- Closes an opening in the side of a robot's hollow cast turret, against dust and fingers. It comes off for a look inside.
- Opening: 76 mm wide, 68 mm high, corners of 16 mm radius.
- Round it lies a milled pad, 130 x 122 mm, with four M6 threads, 11 mm deep, at ±48 mm across and ±44 mm up from the opening's centre.
- The worst load is a knee or a hand during service, 300 N at the middle.
- No pressure and no oil behind it.
- Two to each robot, 800 a year.

Nothing has to be sealed under pressure, so a flat sheet on a milled pad is enough. I cut it by laser from 3 mm mild steel, tumble it and paint it.

At 120 x 112 mm it overlaps the opening by 22 mm on every side and stays 5 mm inside the pad's edge, so no corner overhangs to catch a sleeve. The four 6.6 mm holes lie 12 mm from the edges, which leaves room for the screw heads.

Taken as a strip over the 76 mm opening, the sheet is bent by 300 x 76 / 4 = 5,700 N mm. With a section of 112 x 3 mm that is 34 MPa. The plate has no left or right, so one piece fits both sides of the turret.

The model, in FreeCAD:

```python
"""Side cover."""

import FreeCAD as App
import Part
from FreeCAD import Vector

CLEAR = {4: 4.5, 5: 5.5, 6: 6.6, 8: 9, 10: 11, 12: 13.5, 16: 17.5, 20: 22}

WINDOW_WIDE, WINDOW_HIGH = 120, 112
WINDOW_SCREWS = (-48, 48), (-44, 44)


def drill(shape, places, d, deep):
    return shape.cut([Part.makeCylinder(d / 2, deep, p - Vector(0, 0, deep)) for p in places])


def grid(z, across, along):
    return [Vector(u, v, z) for u in across for v in along]


part = Part.makeBox(WINDOW_WIDE, WINDOW_HIGH, 3, Vector(-WINDOW_WIDE / 2, -WINDOW_HIGH / 2, 0))
corners = [e for e in part.Edges if abs(e.CenterOfMass.z - 1.5) < 1e-6]
part = part.makeFillet(6, corners)
part = drill(part, grid(3, *WINDOW_SCREWS), CLEAR[6], 3)

result = part
Part.show(result)
```
